A drone's spray tank holds 16 L and carries the battery. In mm from the ground under the aircraft's centre (x across, y aft, z up), M5 bolts in 8 mm sleeves clamp it at (±154, ±58), z 196 to 226. A battery tray 213 wide lies at z 289, y -184 to 128, on M4 screws at (±66, -140 and 100); its latch, 30 wide, needs room below. M4 screws also hold a plate on the front, which leans 8°, at x ±76, 33 above and 20 below z 208. Below, at z 130, they hold units at (±50, -104 and -130), (±45, 98 and 170), (±25, -97) and (0, 46 and 88). Necks of 60 and 46 mm sit at (-42, 208) on top and (0, -26) below. Room: x ±180, y -200 to 310, z 100 to 330. Pull-ups reach 2 g. Yearly: 1,000.

A closed body with deep pockets on several sides, at 1,000 a year, suits rotational moulding. HDPE resists spray chemicals, and the wall is 3 mm.

The battery bay is a pocket in the top, 214 mm wide with its floor at z 288 and open to the front; the latch has its own channel below, 14 mm deep. At each bolt, pockets from above and below leave a lug 30 mm high. Its 8.6 mm hole takes the steel sleeve, so the bolt tightens on steel and doesn't crush the hollow lug.

The twenty M4 screws get inserts in blind pockets, 6 mm wide and 11 mm deep. The wall runs on round each pocket, so no screw can start a leak. The floor drops to a funnel at z 116 to drain the last liquid. The outer corners are rounded to 10 mm, to keep the wall even. Only the necks' openings, 48 and 34 mm, are drilled.

CAD program (build123d, mm):

```python
"""Tank."""

import functools
from math import cos, radians, tan
from build123d import *

UP = (0, 0, 1)
DOWN = (0, 0, -1)
BOTH = (-1, 1)
CUT = Mode.SUBTRACT


def hole(at, along, d, depth, **more):
    return dict(at=tuple(at), along=tuple(along), d=d, depth=depth, **more)


def corners(x0, x1, y0, y1, r=0):
    return [(x, y, r) if r else (x, y) for x, y in ((x0, y0), (x1, y0), (x1, y1), (x0, y1))]


LEG_Y = 58
TANK_WALL, TANK_ROUND, TANK_EDGE = 3, 10, 4.5
TANK_BELT_Z, TANK_BROW_Z, TANK_BROW_Y, TANK_LEAN, TANK_BOTTOM, TANK_TOP = 206, 281, -180, 8, 130, 320
TANK_BELT = [(128, -156), (162, -80), (162, 95), (116, 224), (52, 284)]
TANK_BROW = [(90, TANK_BROW_Y), (107, -172)]
TANK_POINTS = ([(x, y, TANK_BELT_Z) for x, y in TANK_BELT] + [(x, y, TANK_BROW_Z) for x, y in TANK_BROW]
               + [(x, y, TANK_TOP - TANK_ROUND) for x, y in ((118, -108), (118, 122), (92, 202), (50, 252))]
               + [(x, y, TANK_BOTTOM + TANK_ROUND) for x, y in ((92, -146), (92, 110), (50, 192))]
               + [(160, -78, 224), (160, 93, 224), (100, TANK_BROW_Y + (TANK_BROW_Z - 172) * tan(radians(TANK_LEAN)), 172)])
BAY_HALF, BAY_FLOOR, BAY_END = 107, 288, 157
LATCH_CHANNEL = (-42, 42, -250, -20, 274, 360)
LUG_X, LUG_Z = 154, (196, 226)
LUG_HOLE_D = 8.6
FILLER_AT = (-42, 208)
FILLER_D = 60
SUMP_Y = -26
SUMP_D = 46
SUMP_FLAT = 116
TANK_FUNNEL = [(x, SUMP_Y + y, z + TANK_ROUND) for x, ys, z in ((30, (-28, 30), SUMP_FLAT), (84, (-44, 54), TANK_BOTTOM + 2)) for y in ys]
NECK_STEP = 6
FILTER_Y, LEVEL_Y = -97, 67
FILTER_EARS, LEVEL_EARS = [(s * 25, 0) for s in BOTH], [(0, s * 21) for s in BOTH]
FRONT = Pos(0, TANK_BROW_Y - TANK_ROUND / cos(radians(TANK_LEAN)) + (TANK_BROW_Z - 208) * tan(radians(TANK_LEAN)), 208) * Rot(90 + TANK_LEAN, 0, 0)
FRONT_NUT_AT = [(s * 76, y) for s in BOTH for y in (33, -20)]
CHIN_NUT_AT = [(s * 50, y) for s in BOTH for y in (-104, -130)]
TAIL_NUT_AT = [(s * 45, y) for s in BOTH for y in (98, 170)]
TRAY_NUT_X = 66
TRAY_NUT_AT = [(s * TRAY_NUT_X, y) for s in BOTH for y in (-140, 100)]
INSERT_D = 6
INSERT_POCKET = 11
TANK_NUTS = ([hole((FRONT * Pos(x, y)).position, -Plane(FRONT).z_dir, INSERT_D, INSERT_POCKET) for x, y in FRONT_NUT_AT]
             + [hole((x, y, TANK_BOTTOM), UP, INSERT_D, INSERT_POCKET) for x, y in CHIN_NUT_AT + TAIL_NUT_AT] + [hole((x, y, BAY_FLOOR), DOWN, INSERT_D, INSERT_POCKET) for x, y in TRAY_NUT_AT]
             + [hole((x, middle + y, TANK_BOTTOM), UP, INSERT_D, INSERT_POCKET) for middle, ears in ((FILTER_Y, FILTER_EARS), (LEVEL_Y, LEVEL_EARS)) for x, y in ears])
TANK_HOLES = [hole((*FILLER_AT, TANK_TOP), DOWN, FILLER_D - 2 * NECK_STEP, 20), hole((0, SUMP_Y, SUMP_FLAT), UP, SUMP_D - 2 * NECK_STEP, 15)]


def toward(at, along):
    return Plane(origin=at, z_dir=along).location


def outline(points, plane=Plane.XY):
    """A closed polygon; a third number rounds that corner."""
    spots, bends = [Vector(p[:2]) for p in points], []
    for before, here, after, point in zip(spots[-1:] + spots[:-1], spots, spots[1:] + spots[:1], points):
        come, go = (here - before).normalized(), (after - here).normalized()
        half, r = radians(come.get_angle(go)) / 2, sum(point[2:])
        bends.append([here - come * r * tan(half), here + (go - come).normalized() * r * (1 / cos(half) - 1), here + go * r * tan(half)] if r else [here])
    edges = [Edge.make_three_point_arc(*bend) for bend in bends if len(bend) > 1] + [Edge.make_line(a[-1], b[0]) for a, b in zip(bends, bends[1:] + bends[:1])]
    face = Face(Wire(edges))
    return plane * (face if face.normal_at().Z > 0 else -face)


def turned(profile, at=(0, 0, 0), along=UP, mode=Mode.ADD):
    """A profile of (radius, height), revolved about the line through at."""
    axis = Plane(origin=at, z_dir=along)
    return revolve(outline(profile, Plane(origin=at, x_dir=axis.x_dir, z_dir=-axis.y_dir)), Axis(at, along), mode=mode)


def rod(d, z0, z1, at=(0, 0, 0), along=UP, bore=0, draft=0, mode=Mode.ADD):
    """A cylinder or tube that is d across at z0, and narrows by the draft toward z1."""
    return turned([(bore / 2, z0), (d / 2, z0), (d / 2 - abs(z1 - z0) * tan(radians(draft)), z1), (bore / 2, z1)], at, along, mode)


def drill(holes):
    cutters = []
    for h in holes:
        r, full = h["d"] / 2, h["depth"] - 0.3 * h["d"]
        wide, deep = h.get("tap", h.get("ream", 0)) / 2, h.get("tap_depth", full - 0.5)
        mouth = [(wide, -0.5), (wide, deep), (r, deep)] if wide else [(r, -0.5)]
        cutters.append(turned([(0, -0.5), *mouth, (r, full), (0, h["depth"])], h["at"], h["along"], Mode.PRIVATE))
    if cutters:
        add(cutters, mode=CUT)


def boulder(points, r):
    """The convex body round the points, r outside them, with every edge rounded."""
    with BuildPart() as body:
        ConvexPolyhedron(points, align=None)
        offset(amount=r, kind=Kind.ARC)
    return body.part


SIDES = [Rot(0, 0, 0), Rot(0, 0, 180)]
LUGS = [side * Pos(-LUG_X, s * LEG_Y, LUG_Z[0]) for side in SIDES for s in BOTH]


def scoop(x0, x1, y0, y1, floor, mouth, depth, r=7, draft=3):
    """A drafted pocket with round corners, open toward mouth and larger by depth all round."""
    way = 1 if mouth > floor else -1
    flare = abs(mouth - floor) * tan(radians(draft))
    return boulder([(x, y, z) for z, out in ((floor + way * r, -r), (mouth, flare - r)) for x, y in corners(min(x0, x1) - out, max(x0, x1) + out, y0 - out, y1 + out)], r + depth)


@functools.cache
def tank_form(depth):
    """All that lies deeper than depth under the tank's skin."""
    pockets = [scoop(-BAY_HALF, BAY_HALF, -250, BAY_END, BAY_FLOOR, 360, depth, 4), scoop(*LATCH_CHANNEL, depth),
               scoop(-56, 56, -250, -172, 250, 90, depth, 9, 2)]
    for s in BOTH:
        pockets += [scoop(s * 136, s * 220, y - 19, y + 19, LUG_Z[1], 360, depth, draft=2) for y in (-LEG_Y, LEG_Y)]
        pockets += [scoop(s * 140, s * 220, y - 19, y + 19, LUG_Z[0], 90, depth) for y in (-LEG_Y, LEG_Y)]
        pockets += [scoop(s * 142, s * 220, -20, 20, 236, 360, depth, draft=2), scoop(s * 108, s * 220, -70, 70, 160, 90, depth)]
    with BuildPart() as form:
        add(boulder([(s * x, y, z) for s in BOTH for x, y, z in TANK_POINTS], TANK_ROUND - depth))
        for pocket in pockets:
            add(pocket, mode=CUT)
            fillet(form.edges(Select.NEW), TANK_EDGE - depth)
        add([rod(LUG_HOLE_D + 2 * depth, -5, 35, lug.position, mode=Mode.PRIVATE) for lug in LUGS], mode=CUT)
        if depth:
            fillet(form.edges(Select.NEW), 1)
        add(boulder([(s * x, y, z) for s in BOTH for x, y, z in TANK_FUNNEL], TANK_ROUND - depth))
        r = INSERT_D / 2 + depth
        boss = turned([(0, -1), (r, -1), (r, INSERT_POCKET + depth, 1 + depth), (0, INSERT_POCKET + depth)], mode=Mode.PRIVATE)
        add([toward(h["at"], h["along"]) * boss for h in TANK_NUTS], mode=CUT)
    return form.part


with BuildPart() as tank:
    add(tank_form(0))
    add(tank_form(TANK_WALL), mode=CUT)
    drill(TANK_HOLES)

result = tank.part
```
